The plate closes the back of a rover's sheet-metal body and carries its switch, fuse and charging socket. Datum: the body's middle and the floor's top face; x points to the rover's left.

- Floor at height 0, lid at 99.5 mm; neither rests on this part.
- Right wall: outer face at x = -85, with an M2.5 nut 7 mm ahead of this plate's outer face, at height 49.75.
- Left wall: it wraps round the corner and covers this plate's outside from x = 75 to 85. Its bend begins at x = 82. It has a 2.9 mm hole at x = 78, height 49.75, and needs an M2.5 thread behind it.
- At height 70: switch at x = -30 and fuse at x = 0, both with M12 bushes; socket at x = 30 with an M8 bush.
- Hand forces only, indoors.
- Two a year.

Each wall of this body wraps one corner and is wrapped at the other, so the plate needs a single fold. I laser-cut it from 1.5 mm 5052-H32, which takes an inside bend of 1.5 mm without cracking, where 6061-T6 would want a larger radius.

The fold makes a 10 mm flange along the right wall, with a 2.9 mm hole 7 mm from the outer face for the M2.5 screw. At the other end the sheet stops at x = 81.8, 0.2 mm before the left wall's bend, and lies flat under its flange. A 4.2 mm hole at x = 78 takes a self-clinching M2.5 nut, since 1.5 mm of sheet is thin for a thread that is opened in service. The hole's centre is only 3.8 mm from the end of the sheet, and such a nut wants about 4.8 mm: pressed in freely, it would bulge the edge into the 0.2 mm gap and grip less well. The hole has to meet the left wall's, and the sheet can't run on into that wall's bend, so I have a steel block clamped against the edge while the nut is pressed in, and any bulge filed off.

The panel holes are 12.2, 12.2 and 8.2 mm. Top and bottom edges stand 0.2 mm clear of lid and floor.

The model, in build123d:

```python
"""Rear plate, drawn from its folded corner.

x = 0 is the flange's outer face, 86.5 mm to the right of the body's middle; y is the height above the floor's top face, and z points forward into the body.
The constants ending in _Z count from the ground, 202 mm below the floor's top face.
"""

import math
from collections import defaultdict, namedtuple
from build123d import *

CROSS_Z = 260
PITCH = {2.5: 0.45, 3: 0.5, 4: 0.7, 5: 0.8, 6: 1, 8: 1}
CLEAR = {2.5: 2.9, 3: 3.4, 4: 4.5, 5: 5.5}
CLINCH_HOLE = 4.2
CHANNEL = 38.1
WIDE_HALF = round(CHANNEL / 2 * math.sqrt(0.5), 2)  # half the side of the screw square on a side wall
CROSS_D = 25
PORT_Z = 215.5
PORT_THREAD = 16
BODY_W, FRONT_Y, REAR_Y = 170, -132, 156
FLOOR_Z, FLOOR_T, WALL_H = 199, 3, 99.5
SHEET, BEND_R = 1.5, 1.5
BEND = SHEET + BEND_R
WALL_Z = FLOOR_Z + FLOOR_T
LAP, LAP_SCREW = 10, 7  # the flange's width, enough for the brake's die, and its screw's distance from the corner
RAIL, RAIL_X, RAIL_SCREWS_Y = 14, 76.5, (-110, -25, 55, 135)  # the side walls' top and bottom flanges
CAMERA_Z = 235.7
CAMERA_D = 48
CAMERA_SCREWS = (66, 58.5)
LASER_X = -54
LASER_Z = 250.7
LASER_PORT_D = 19
THERMAL_Z = 234.5
THERMAL_PORT_D = 9.5
PANEL_Z, SWITCH_X, FUSE_X, JACK_X = 272, -30, 0, 30  # on the rear plate
SIDES = {"left": 1, "right": -1}
X, Y, Z = (1, 0, 0), (0, 1, 0), (0, 0, 1)
MINUS_X = (-1, 0, 0)
MINUS_Y = (0, -1, 0)
ON_BASE = (Align.CENTER, Align.CENTER, Align.MIN)
Drilled = namedtuple("Drilled", "at along d depth kind blind mouth")


def holes(points, along, d, depth, kind="plain", blind=False, mouth=0):
    """Like holes: "plain", "tap", "ream" or "flat" (flat-bottomed); mouth is the diameter of a 90 degree countersink."""
    return [Drilled(tuple(at), tuple(along), d, depth, kind, blind, mouth) for at in points]


def pilot(hole):
    """Diameter and full depth of the drill that opens a hole."""
    if hole.kind == "tap":
        return round(hole.d - PITCH[hole.d], 2), hole.depth + 2 * PITCH[hole.d] * hole.blind
    if hole.kind == "ream":
        return round((hole.d - 0.2) * 20) / 20, hole.depth + 0.6 * hole.blind
    return hole.d, hole.depth


def drill(features):
    """Cuts holes from the part being built, with drill points and countersinks."""
    alike = defaultdict(list)
    for hole in features:
        alike[hole[2:]].append(hole)
    for group in alike.values():
        hole, (core, deep) = group[0], pilot(group[0])
        with Locations(*[Plane(h.at, z_dir=h.along) for h in group]):
            Cylinder(hole.d / 2, hole.depth, align=ON_BASE, mode=Mode.SUBTRACT)
            if hole.mouth:
                Cone(hole.mouth / 2, hole.d / 2, (hole.mouth - hole.d) / 2, align=ON_BASE, mode=Mode.SUBTRACT)
            if hole.blind and hole.kind != "flat":
                Cylinder(core / 2, deep, align=ON_BASE, mode=Mode.SUBTRACT)
                with Locations((0, 0, deep)):
                    Cone(core / 2, 0, 0.3 * core, align=ON_BASE, mode=Mode.SUBTRACT)


def square(a, b=None, z=0):
    """The four corners (+-a, +-b) at height z."""
    return [(i * a, j * (a if b is None else b), z) for i in (-1, 1) for j in (-1, 1)]


WALLS = {
    "front": Plane((BODY_W / 2 + SHEET, FRONT_Y, WALL_Z), MINUS_X, Y),
    "right": Plane((-BODY_W / 2, FRONT_Y - SHEET, WALL_Z), Y, X),
    "rear": Plane((-BODY_W / 2 - SHEET, REAR_Y, WALL_Z), X, MINUS_Y),
    "left": Plane((BODY_W / 2, REAR_Y + SHEET, WALL_Z), MINUS_Y, MINUS_X),
}
RAIL_START = BEND + 2.5  # clears the clinch nut of the next wall
CAMERA_SPOTS = [(x, CAMERA_Z + z) for x, z, _ in square(CAMERA_SCREWS[0] / 2, CAMERA_SCREWS[1] / 2)]
WALL_OPENINGS = {  # across, height, diameter
    "front": [(0, CAMERA_Z, CAMERA_D + 1), (LASER_X, LASER_Z, LASER_PORT_D), (LASER_X, THERMAL_Z, THERMAL_PORT_D)] + [(x, z, CLEAR[3]) for x, z in CAMERA_SPOTS],
    "rear": [(SWITCH_X, PANEL_Z, 12.2), (FUSE_X, PANEL_Z, 12.2), (JACK_X, PANEL_Z, 8.2)],
    **{side: [(0, CROSS_Z, CROSS_D + 0.4), (0, PORT_Z, PORT_THREAD + 0.2)] + [(y, CROSS_Z + z, CLEAR[3]) for y, z, _ in square(WIDE_HALF)] for side in SIDES},
}


def wall_span(name):
    return SHEET + (REAR_Y - FRONT_Y if name in SIDES else BODY_W)


def on_wall(name, across, height):
    """A place given by the rover's x or y and z, in the wall's own coordinates."""
    spot = WALLS[name].to_local_coords(Vector(0, across, height) if name in SIDES else Vector(across, 0, height))
    return (round(spot.X, 3), round(spot.Y, 3))


def wall_face(name):
    """The flat part of a wall between its bends."""
    edge = BEND if name in SIDES else 0.2
    with BuildSketch() as face:
        with Locations((BEND, edge)):
            Rectangle(wall_span(name) - 2 * BEND - 0.2, WALL_H - 2 * edge, align=Align.MIN)
        for across, height, d in WALL_OPENINGS[name]:
            with Locations(on_wall(name, across, height)):
                Circle(d / 2, mode=Mode.SUBTRACT)
    return face.sketch


def clinch_holes(name):
    """The hole for the next wall's lap screw, then those in a side wall's flanges."""
    # The first is only 3.8 from the sheet's end: a steel block backs that edge while the nut is pressed in
    found = holes([(wall_span(name) - LAP_SCREW, WALL_H / 2, 0)], Z, CLINCH_HOLE, SHEET)
    if name in SIDES:
        for y, along in ((0, Y), (WALL_H, MINUS_Y)):
            found += holes([(on_wall(name, at, 0)[0], y, BODY_W / 2 - RAIL_X) for at in RAIL_SCREWS_Y], along, CLINCH_HOLE, SHEET)
    return found


def wall_holes(name):
    return holes([(0, WALL_H / 2, LAP_SCREW)], X, CLEAR[2.5], SHEET) + clinch_holes(name)


def fold(leg):
    """The section of a square bend and its flange, with the outer corner at the origin and the flange along y."""
    with BuildSketch() as section:
        with BuildLine():
            CenterArc((BEND, BEND), BEND, 180, 90)
            CenterArc((BEND, BEND), BEND_R, 180, 90)
            Line((BEND, 0), (BEND, SHEET))
            Polyline((SHEET, BEND), (SHEET, leg), (0, leg), (0, BEND))
        make_face()
    return section.sketch


name = "rear"

face = wall_face(name)
box = face.bounding_box()
with BuildPart() as wall:
    extrude(face, SHEET)
    extrude(Plane((0, box.min.Y, 0), X, MINUS_Y) * fold(LAP), box.size.Y, dir=Y)
    if name in SIDES:
        extrude(Plane((RAIL_START, 0, 0), Y, X) * fold(RAIL), box.max.X - RAIL_START, dir=X)
        extrude(Plane((RAIL_START, WALL_H, 0), MINUS_Y, MINUS_X) * fold(RAIL), box.max.X - RAIL_START, dir=X)
    drill(wall_holes(name))

result = wall.part
```
